The right leg of a dancing toy robot hangs on this shaft and swings ±15°, with up to 0.29 N m driving it into its stops. Along the hip axis from the body's middle, the pelvis has a 5.8 mm bore from 4.2 to 6.2 mm and a 10.2 mm bore from 18.3 to 21.7, both split front and rear; the leg must slide in sideways while only the rear half is there, and be locked once the front is on, whose stop ribs stand 5.8 mm above and below the axis, from 6 mm forward and from 15.3 mm out. The thigh has a socket from 21.85 to 25.1 mm, 10.1 mm round with flats 7.1 mm apart, and a hole for a 2.3 mm screw 2.4 mm below the axis; two 1 mm motor leads with their plug already fitted must cross the joint 3.7 mm above it, indoors, at 200,000 a year.

The assembly rule settles the form. A full flange would strike the rear bearing as the leg slides in, so the flange covers the front side only. It passes through the open front, and once the chest closes it sits 0.2 mm inboard of the bearing and holds the leg.

The shaft is one ABS moulding, parted at the flange. A journal of about 10 mm runs in the outer bore. A thinner one, 5.6 mm, reaches the inner bore some 15 mm away. With about 0.1 mm of play at each, the leg can tilt only (0.1 + 0.1) / 15, or about 0.8°.

A block on the flange, 6 mm high, reaches 11 mm forward. At 15° its corner meets a stop rib about 10 mm from the axis, so 0.29 N m becomes 30 N.

Two flats key the outer end in the thigh, and one screw holds it. The leads lie in a 2.6 mm slot that is open on top, so they are laid in with the plug on.

The part in CadQuery (millimetres):

```python
"""Hip shaft right. x is the robot's left, from the body's middle, so this shaft lies at negative x; y is its back, and z is the height above the floor, with the hip axis at y = 0, z = 117.5."""

import math
import cadquery as cq

WALL = 1.8
RIB_DRAFT = 0.6
TIGHT = 0.02
SNUG = 0.05
PLAY = 0.15
LEAD_IN = 0.4
PILOT_R = 0.95
HIP_Z = 117.5
THIGH_X = 34.5
PELVIS_X = 21.7
HIP_R = 5
HIP_FLAT = 3.5
HIP_FLANGE_R = 7
HIP_FLANGE = (15.3, 18.1)
HIP_BLOCK = (3, 11)
SPIGOT_R = 2.8
SPIGOT_END = 3
HIP_SCREW = (0, HIP_Z - 2.4)
HIP_SOCKET = 2.8
HIP_THRUST_X = PELVIS_X + PLAY
HIP_WIRE_WAY = (0, HIP_Z + 3.7)
HIP_SLOT = 2.6
HIP_FACE = 12.2


def slope(angle):
    return math.tan(math.radians(angle))


def prism(a0, a1, z0, z1, h0, h1, grow=0):
    """A block along x over a rectangle in y and z. It has its size at h0, and each side is moved out by grow at h1."""
    return (
        cq.Workplane("YZ", origin=(h0, (a0 + a1) / 2, (z0 + z1) / 2))
        .rect(a1 - a0, z1 - z0)
        .workplane(offset=h1 - h0)
        .rect(a1 - a0 + 2 * grow, z1 - z0 + 2 * grow)
        .loft(ruled=True)
    )


def post(spot, r, h0, h1, draft):
    """A round post or hole with radius r at h0, narrower toward h1 by the draft."""
    length = abs(h1 - h0)
    way = cq.Vector(math.copysign(1, h1 - h0), 0, 0)
    return cq.Workplane(obj=cq.Solid.makeCone(r, r - length * slope(draft), length, cq.Vector(h0, *spot), way))


def make_hip_shaft_left():
    """Two journals, and a flange on the front side only: the leg slides into the open back, and the chest then locks it. The motor's leads are laid in the slot on top."""
    (face, back), hip, shoulder, end = HIP_FLANGE, (0, HIP_Z), HIP_THRUST_X - 0.1, THIGH_X - HIP_FACE + HIP_SOCKET
    tip = end - LEAD_IN

    flange = post(hip, HIP_FLANGE_R, face, back, RIB_DRAFT).cut(
        cq.Workplane("XY", origin=(0, -0.3, HIP_Z)).box(50, 20, 20, centered=(True, False, True))
    )
    block = cq.Workplane("XY", origin=(face, -HIP_BLOCK[1], HIP_Z - HIP_BLOCK[0])).box(
        back - face, HIP_BLOCK[1] + 1 - HIP_R, 2 * HIP_BLOCK[0], centered=False
    )

    journals = (
        cq.Workplane("XY", origin=(0, 0, HIP_Z))
        .polyline([
            (SPIGOT_END, 0),
            (SPIGOT_END, SPIGOT_R - LEAD_IN),
            (SPIGOT_END + LEAD_IN, SPIGOT_R - TIGHT),
            (face, SPIGOT_R + 0.1),
            (face, HIP_R + SNUG),
            (shoulder, HIP_R + SNUG - (shoulder - face) * slope(0.5)),
            (shoulder, 0),
        ])
        .close()
        .revolve(360, (0, 0), (1, 0))
    )

    # The hip shaft's end, with two flats that key it in the thigh.
    flat = HIP_FLAT - TIGHT
    tenon = (
        cq.Workplane("YZ", origin=(shoulder, 0, HIP_Z))
        .circle(HIP_R - TIGHT)
        .extrude(tip - shoulder)
        .intersect(cq.Workplane("YZ", origin=(shoulder, 0, HIP_Z)).rect(2 * flat, 18).extrude(tip - shoulder))
    )
    lead_in = post(hip, HIP_R - TIGHT, tip, end, 45).intersect(
        prism(-flat, flat, HIP_Z - 9, HIP_Z + 9, tip, end, -LEAD_IN)
    )

    wire_way = prism(
        -HIP_SLOT / 2, HIP_SLOT / 2, HIP_WIRE_WAY[1] - 0.7, HIP_Z + 9,
        face - 0.5, end + 0.5, (end - face + 1) * slope(RIB_DRAFT),
    )
    slot = prism(
        0.1 - HIP_SLOT / 2, HIP_SLOT / 2 - 0.1, HIP_Z + 0.7, HIP_Z + 8.9,
        face + WALL, end + 0.4, (end + 0.5 - face - WALL) * slope(RIB_DRAFT),
    )

    return (
        flange.union(block)
        .union(journals)
        .union(tenon)
        .union(lead_in)
        .cut(wire_way)
        .cut(slot)
        .cut(post(HIP_SCREW, PILOT_R, end + 0.5, face + WALL, RIB_DRAFT))
        .cut(post(hip, 1.3, SPIGOT_END - 0.5, face, RIB_DRAFT))
    )


result = make_hip_shaft_left().mirror("YZ")
```
